This cover closes the top of a linear slide's carriage, 190 x 72 mm, and keeps chips off the sealing strip's guides, which reach 17 mm beyond each end, 71 wide. Heights count from the slide's top face, which is 80 wide and which the cover must not touch: the guides rise to 14, the carriage offers lands at 14.8 with M3 threads at 0 and ±45 mm along and ±30 across, with spot faces 9 across and 2 deep, and the load rests at 18 on eight pads 12 wide, four a side, 23 long at ±22.5 and 38 long at ±76, which must stay free. A felt wiper 3 mm thick and 70 wide goes inside each end, and an 18 mm wide sensor flag, which rises to 13, leaves through the middle of one side. It carries no load; 1,000 a year.

Eight windows, a notch and a hollow inside would be slow to mill 1,000 times a year, so I mould it in blue ABS with 2.2 mm walls and 1 degree of draft. It is 240 x 78 x 15.5: long enough for guides and wipers, 1.5 mm clear of the slide, and its top 1 mm below the pads, so the load never presses on it.

The windows have 0.35 mm of play round each pad and run out through the rounded long edges. A wall of 2.2 mm is thin for a countersunk M3 head, so a boss 2 mm high stands under each hole and sits in the carriage's spot face. The flag leaves through a notch 40 wide and 12 high, open at the bottom, so the cover lifts off with the flag in place. The ends are bevelled by 3 mm, which leaves 1.4 mm of wall behind each bevel, enough for a cover that carries no load. Inside corners are rounded.

The model, in build123d:

```python
"""Carriage cover. Its lower edge lies on z = 0, 1.5 mm above the slide's top face; the flag leaves toward -y."""

import math
from build123d import *

clear = {3: 3.4, 4: 4.5, 5: 5.5}
sunk_head = {3: (6.72, 2), 4: (8.96, 2.5), 5: (11.2, 3)}
carriage_l = 190
carriage_w = 72
wall_w = 12
pad_pitch = 45
short_pad_l = 23
long_pad_l = 38
wall_y = (carriage_w - wall_w) / 2
pads = sorted((s * x, length) for s in (-1, 1) for x, length in ((pad_pitch / 2, short_pad_l), ((carriage_l - long_pad_l) / 2, long_pad_l)))
cover_l = 240
cover_w = 78
cover_h = 15.5
cover_wall = 2.2
cover_bevel, cover_r, cover_edge, window_play, window_run_out, draft_angle = 3, 3, 1.5, 0.35, 1.5, 1
flag_notch_l, flag_notch_h = 40, 12
root_r = 0.6  # inside corners of the mouldings
boss_d = 7.5
boss_h = 2
BELOW = (Align.CENTER, Align.CENTER, Align.MAX)


def figure(corners):
    """A flat figure through corners (u, v), or (u, v, radius) where they are rounded."""
    with BuildSketch() as sketch:
        with BuildLine():
            Polyline([corner[:2] for corner in corners], close=True)
        make_face()
        for radius in sorted({corner[2] for corner in corners if len(corner) > 2}):
            spots = [corner[:2] for corner in corners if corner[2:] == (radius,)]
            fillet([v for v in sketch.vertices() if any(math.dist((v.X, v.Y), spot) < 1e-6 for spot in spots)], radius)
    return sketch.sketch


def both_sides(half):
    """The corners of a symmetric section, from those of its right half."""
    return half + [(-corner[0], *corner[1:]) for corner in reversed(half)]


def countersunk(size):
    """A through hole for an ISO 10642 screw below each current place."""
    CounterSinkHole(clear[size] / 2, sunk_head[size][0] / 2, counter_sink_angle=90)


cover_spots = [(k * pad_pitch, s * wall_y) for k in (-1, 0, 1) for s in (-1, 1)]


def cover_form():
    with BuildPart() as part:
        with BuildSketch():
            RectangleRounded(cover_l, cover_w, cover_r)
        extrude(amount=cover_h, taper=draft_angle)
        with BuildSketch(Plane.XZ):
            add(figure(both_sides([(cover_l / 2, 0), (cover_l / 2, cover_h - cover_bevel), (cover_l / 2 - cover_bevel, cover_h)])))
        extrude(amount=cover_w, both=True, mode=Mode.INTERSECT)
        with BuildSketch(Plane.YZ):
            add(figure(both_sides([(cover_w / 2, 0), (cover_w / 2 - cover_h * math.tan(math.radians(draft_angle)), cover_h, cover_edge)])))
        extrude(amount=cover_l, both=True, mode=Mode.INTERSECT)
    return part.part


inside = cover_h - cover_wall
with BuildPart() as room:
    with BuildSketch():
        RectangleRounded(cover_l - 2 * cover_wall, cover_w - 2 * cover_wall, cover_r - 2)
    extrude(amount=inside, taper=draft_angle)
    with Locations([(x, y, inside) for x, y in cover_spots]):
        Cone(boss_d / 2 - boss_h * math.tan(math.radians(draft_angle)), boss_d / 2, boss_h, align=BELOW, mode=Mode.SUBTRACT)
    fillet(room.edges().group_by(Axis.Z)[-1], root_r)
with BuildPart() as part:
    add(cover_form())
    add(room.part, mode=Mode.SUBTRACT)
    # windows for the pads
    with BuildSketch():
        for x, length in pads:
            with Locations((x, -wall_y), (x, wall_y)):
                RectangleRounded(length + 2 * window_play, wall_w + 2 * window_play, 2 * window_play)
    extrude(amount=cover_h, mode=Mode.SUBTRACT)
    # they run out through the rounded edges
    with BuildSketch(Plane.XY.offset(cover_h - window_run_out)):
        for x, length in pads:
            with Locations((x, -cover_w / 2), (x, cover_w / 2)):
                Rectangle(length + 2 * window_play, wall_w)
    extrude(amount=window_run_out, mode=Mode.SUBTRACT)
    # notch for the flag
    with BuildSketch(Plane.XZ.offset(carriage_w / 2)):
        add(figure(both_sides([(flag_notch_l / 2, 0), (flag_notch_l / 2 - flag_notch_h * math.tan(math.radians(draft_angle)), flag_notch_h, root_r)])))
    extrude(amount=wall_w, mode=Mode.SUBTRACT)
    with Locations([(x, y, cover_h) for x, y in cover_spots]):
        countersunk(3)

result = part.part
```
